This closes the top of a wearable battery's case and also the slot through which its cable drops in during assembly. Measured from the middle of the case's top edge: the case is 49 × 102 mm outside with 7 mm corners and 1.8 mm walls; four bosses with 1.8 mm pilot holes, for 2.2 × 6.5 mm tapping screws with heads 4.2 mm wide and 1.8 mm high, stand at ±19 and ±45.5 mm; an 8 mm slot in one long wall, 27.9 mm to the right of the middle seen from outside with the lid up, runs down to a grommet centred 56 mm below, with an 8 mm neck and 12 mm flanges. The pack is pushed lid first, by feel, into a dock 0.4 mm larger all round whose roof lies 4.5 mm above the case; it is handled daily in dust, and 200 are needed a year.

One piece has to shut two openings at right angles, so I print it in PA12 powder: a plate with a long tongue needs no tool that way.

The plate is 3.5 mm thick and follows the case's outline. A 2 mm chamfer round its top leads the pack into the dock, where there is only 0.4 mm of play. The screw heads lie in recesses 2 mm deep, so nothing catches.

The tongue is 7.6 mm wide for the 8 mm slot and reaches down about 55 mm. An 11 mm strip behind it overlaps the wall by 1.5 mm on both sides and keeps coarse dust out; the gaps are 0.2 mm wide, so fine dust can still creep in. They must be filled at assembly: a smear of neutral-cure silicone goes on the strip where it overlaps the wall, and what squeezes out is wiped flush, as the dock leaves only 0.4 mm. The tongue's end is a half-round that closes on the grommet's neck, and the strip is cut back to 12.5 mm diameter round the inner flange.

Two ribs, 2 mm deep, locate the lid between the short walls with 0.3 mm of play at each end.

CAD program (CadQuery, mm):

```python
"""Battery lid. z runs up, and the case's top edge lies at z = -86.

x runs from the middle of the case to the slotted wall, y along that wall toward the slot.
"""

import cadquery as cq

BATTERY = (49, 102)
BATTERY_Y = (-165.5, -82.5)
BATTERY_WALL = 1.8
BATTERY_R = 7
LID_T = 3.5
CELL_PITCH = 18.6
BATTERY_LEAD, GROMMET = (1.5 * CELL_PITCH, -142), (5, 8, 12)  # grommet: cable, hole, flange
LID_TONGUE = (GROMMET[1] - 0.4, 11, 1.2)  # shuts the lead's slot: its width, and width and thickness of the strip behind the wall
DOCK_LEAD_IN = 2

top, wall = BATTERY_Y[1], BATTERY[0] / 2 - BATTERY_WALL - 0.2
tongue, backing, t = LID_TONGUE
bottom = top - LID_T
lead_height = bottom - BATTERY_LEAD[1]

plate = (
    cq.Workplane("XY", origin=(0, 0, bottom))
    .rect(*BATTERY)
    .extrude(LID_T)
    .edges("|Z")
    .fillet(BATTERY_R)
    .faces(">Z")
    .edges()
    .chamfer(DOCK_LEAD_IN)
    .faces(">Z")
    .workplane(origin=(0, 0, top))
    .rect(BATTERY[0] - 11, BATTERY[1] - 11, forConstruction=True)
    .vertices()
    .cboreHole(2.4, 4.8, 2)
)

ribs = (
    cq.Workplane("XY", origin=(0, 0, bottom))
    .rarray(1, BATTERY[1] - 2 * BATTERY_WALL - 2.2, 1, 2)
    .rect(28, 1.6)
    .extrude(-2)
)

pocket = (
    cq.Workplane("XY", origin=(0, 0, bottom))
    .rect(28, 88)
    .extrude(LID_T - BATTERY_WALL)
    .edges("|Z")
    .fillet(4)
)

lead_wall = cq.Workplane("YZ", origin=(wall, *BATTERY_LEAD))
lead_axis = cq.Workplane("YZ", origin=(0, *BATTERY_LEAD))
lead_cover = (
    lead_wall.rect(tongue, lead_height, centered=(True, False))
    .extrude(BATTERY[0] / 2 - wall)
    .union(lead_wall.rect(backing, lead_height, centered=(True, False)).extrude(-t))
    .cut(lead_axis.circle(GROMMET[1] / 2).extrude(BATTERY[0]))
    .cut(lead_axis.circle((GROMMET[2] + 0.5) / 2).extrude(wall + 0.5))
)

result = plate.cut(pocket).union(ribs).union(lead_cover)
```
